A child's desk toy has a smile-shaped accent of deeper colour on its chest, and we need 50,000 of them a year. It shows through a slit in the curved front of a pale plastic shell, whose wall is 2 mm thick there. Measured from the shell's centre line and the desk, the slit runs from 28.4 to 31.3 mm high in the middle, and its upturned ends are rounded at 0.65 mm about points 15.1 mm to each side and 32.5 mm up. Inside, two plastic pegs of 2 mm point straight back from the shell, 5 mm to each side and 26.6 mm up. The colour mustn't wear off, and a child's pull of 90 N mustn't bring the piece out.

The pull acts outward, so the piece goes in from inside and is larger than its slit. A flange of 34 x 10.2 mm, 1.5 mm thick, lies behind the wall and overlaps the slit by at least 1 mm all round. Over the crescent's outline of about 65 mm, 90 N gives 90 / (65 x 1.5) = 0.92 MPa of shear.

It is injection moulded in ABS of the deeper colour, so a scratch shows no other colour. The crescent is 0.1 mm smaller than the slit all round and stands 0.15 mm proud.

The pegs pass through two 2.3 mm holes and are melted over. They only keep the inlay from being pushed in. As the flange follows the curved chest, each hole has a round, flat pad of 4.1 mm on the back, which gives the melted head a square face.

The model, in CadQuery:

```python
"""Chest inlay."""

from math import cos, hypot, radians, sin, sqrt, tan
import cadquery as cq

HANDS = (-1, 1)
PLAY = 0.15  # a side, round the pegs in their holes
ROOT = 36  # the crescent and the flange are drawn this far in front of the seam, the plane y = 0
BOSS_D = 4.1
BODY_ROWS = [
    (0.9, 40.3, 17.8, 7.5, 17.3, 13.5, 14.5, 16.5, 13.5, 23.7, 28.0, 33.9, 30.3, 39.0, 21.0, 27.2, 2.2),
    (8.0, 41.8, 21.0, 8.5, 20.4, 15.0, 16.8, 17.8, 16.8, 24.5, 30.5, 34.5, 32.5, 39.8, 21.0, 29.0, 2.0),
    (16.0, 42.5, 24.0, 9.5, 23.2, 16.5, 19.0, 19.3, 19.0, 25.5, 30.0, 34.5, 31.3, 40.2, 20.5, 29.2, 2.0),
    (23.0, 42.2, 26.3, 10.0, 25.2, 18.8, 20.2, 21.5, 19.2, 26.5, 25.0, 34.0, 24.3, 39.9, 16.5, 29.2, 1.95),
    (29.0, 40.5, 27.4, 11.0, 26.2, 21.0, 20.3, 25.0, 16.0, 29.0, 16.8, 33.8, 15.2, 38.4, 10.5, 29.2, 1.9),
    (34.0, 36.9, 27.8, 11.0, 26.5, 21.3, 20.3, 26.8, 13.2, 29.2, 11.3, 32.6, 9.6, 35.5, 6.7, 29.4, 1.9),
    (38.5, 32.0, 27.8, 10.5, 26.5, 20.0, 21.0, 25.4, 14.4, 27.9, 10.4, 29.6, 8.0, 31.1, 5.5, 29.6, 2.0),
    (40.9, 29.0, 27.9, 10.0, 26.6, 19.0, 21.2, 24.0, 15.1, 26.3, 11.0, 27.6, 8.0, 28.5, 5.3, 29.6, 2.1),
    (42.0, 27.9, 27.9, 10.0, 26.6, 18.8, 21.2, 23.6, 15.2, 25.7, 11.1, 26.8, 8.0, 27.5, 5.2, 29.5, 2.15),
    (44.0, 27.4, 27.7, 9.8, 26.4, 18.5, 21.0, 23.2, 15.1, 25.3, 11.0, 26.3, 7.9, 27.0, 5.1, 28.9, 2.1),
    (47.0, 26.6, 27.3, 9.5, 26.0, 17.9, 20.7, 22.5, 14.9, 24.5, 10.8, 25.5, 7.8, 26.2, 5.0, 27.8, 2.0),
]
SOLE_Z, SOLE_R, SOLE_SWEEP = BODY_ROWS[0][0], 3.3, 65  # the rounded lower edge
FLANK_DRAFT = 2.5
INLAY_TIP, INLAY_TIP_R, INLAY_TOP_Z, INLAY_BOTTOM_Z, INLAY_PROUD = (15.1, 32.5), 0.55, 31.2, 28.5, 0.15
INLAY_SEAT = 2
INLAY_BACK = 3.5
INLAY_FLANGE_W, INLAY_FLANGE_H, INLAY_FLANGE_Z = 34, 10.2, 29.2
INLAY_PEGS = [(hand * 5, 26.6) for hand in HANDS]
PEG_D = 2
STAKE_Y = -22.1


def slope(degrees):
    return tan(radians(degrees))


def across(y):
    """The upright plane at y; sketches on it are in (x, z), and its normal points forward."""
    return cq.Workplane("XZ", origin=(0, y, 0))


def steered(rows, t):
    """The row at t on the cubic B-spline that the rows steer; it starts on the first and ends on the last."""
    rows = [[2 * a - b for a, b in zip(rows[0], rows[1])], *rows, [2 * a - b for a, b in zip(rows[-1], rows[-2])]]
    k = min(int(t), len(rows) - 4)
    f = t - k
    weights = ((1 - f) ** 3, 3 * f**3 - 6 * f**2 + 4, -3 * f**3 + 3 * f**2 + 3 * f + 1, f**3)
    return [sum(w * v for w, v in zip(weights, column)) / 6 for column in zip(*rows[k : k + 4])]


def shut(points):
    """A spline through the points, closed by a straight line."""
    spline = cq.Edge.makeSpline(points, parameters=list(range(len(points))))
    return cq.Wire.assembleEdges([spline, cq.Edge.makeLine(points[-1], points[0])])


def body_point(t, u):
    """The point of the body's front skin at row t, a share u of the way round from the left seam to the right."""
    z, half, chest, *leg, _, _ = steered(BODY_ROWS, t)
    lean = slope(FLANK_DRAFT)
    near = 0.42 * leg[-1]
    right = [*zip(leg[::2], leg[1::2]), (half - lean * near, near), (half, 0), (half + lean * near, -near)]
    x, depth = steered([*[(-x, d) for x, d in right[::-1]], (0, chest), *right], 1 + 16 * u)
    return cq.Vector(x, -depth, z)


def body_inset(t, u):
    """That point moved level inward by the rounding of the lower edge."""
    point, step = body_point(t, u), 1e-4
    normal = (body_point(t, u + step) - point).cross(body_point(t + step, u) - point).normalized()
    flat = hypot(normal.x, normal.y)
    low = min(max(SOLE_Z + SOLE_R * sin(radians(SOLE_SWEEP)) - point.z, 0), SOLE_R)
    inset = SOLE_R - sqrt(SOLE_R**2 - low**2)
    return point - cq.Vector(normal.x, normal.y, 0) * (inset / flat)


def body_skin():
    """The solid front half of the body. It runs on past the seam."""
    last, count = len(BODY_ROWS) - 1, 36
    rows = [last * (k / count) ** 1.4 for k in range(count + 1)]
    reach = 2
    sections = [shut([body_inset(t, k / 32) for k in range(-reach, 33 + reach)]) for t in rows]
    return cq.Workplane(obj=cq.Solid.makeLoft(sections))


def inlay_prism():
    """The crescent's outline, drawn through the chest along y."""
    (x, z), r = INLAY_TIP, INLAY_TIP_R
    upper, outer, lower = [(x + r * cos(radians(a)), z + r * sin(radians(a))) for a in (104, 20, -65)]
    left = lambda p: (-p[0], p[1])
    return (
        across(-ROOT)
        .moveTo(*left(upper))
        .threePointArc((0, INLAY_TOP_Z), upper)
        .threePointArc(outer, lower)
        .threePointArc((0, INLAY_BOTTOM_Z), left(lower))
        .threePointArc(left(outer), left(upper))
        .close()
        .extrude(-ROOT / 2)
    )


def inlay_flange():
    """The outline of the flange that keeps the inlay behind the chest's wall, drawn along y."""
    return (
        across(-ROOT)
        .center(0, INLAY_FLANGE_Z)
        .rect(INLAY_FLANGE_W, INLAY_FLANGE_H)
        .extrude(-ROOT / 2)
        .edges("|Y")
        .fillet(2)
    )


body = body_skin()


def chest(sunk):
    return body.translate((0, sunk, 0))


peg_seats = across(STAKE_Y).pushPoints(INLAY_PEGS).circle(BOSS_D / 2).extrude(1.35)
peg_holes = across(STAKE_Y).pushPoints(INLAY_PEGS).circle(PEG_D / 2 + PLAY).extrude(3)

result = (
    inlay_flange()
    .intersect(chest(INLAY_SEAT))
    .union(inlay_prism().intersect(chest(-INLAY_PROUD)))
    .cut(chest(INLAY_BACK))
    .union(peg_seats)
    .cut(peg_holes)
)
```
